The autopilot of a tracked rover sits on the aluminium floor of a sealed housing. Its gyros must feel the rover's slow tilting, but not the buzz of gears and motors at several hundred hertz that comes through the floor. The track's cleats also strike at 28.5 Hz at full speed.

Design what goes between the two. The autopilot's flat underside is 46 × 80 mm, it weighs 75 g, and it has no screw holes. Jolts reach 5 g in any direction. The floor is flat and powder coated, and must not be pierced. Inside it stays dry. One per rover, 12 a year.

With no screw holes on either side, adhesive is the natural fixing, and a self-adhesive foam pad does the holding and the damping in one piece. I make it 40 × 70 × 6 mm, so it stays hidden under the case by 3 and 5 mm at the edges. A 5 g jolt is 3.7 N on 2,800 mm², which any foam adhesive holds.

If the foam's modulus is about 50 kPa, the stiffness is 23 N/mm and the autopilot bounces at roughly 90 Hz. Gear buzz far above that is softened and slow tilting passes unchanged. The cleats' 28.5 Hz passes too, so the autopilot's own filter must deal with it; that is to be tested. A much softer mount would let the case rock on its leads. The pad is cut from sheet with 3 mm corners.

CAD program (CadQuery, mm):

```python
"""Autopilot pad."""

import cadquery as cq

pad_size = (40, 70, 6)

result = (
    cq.Workplane("XY")
    .box(*pad_size, centered=(True, True, False))
    .edges("|Z")
    .fillet(3)
)
```
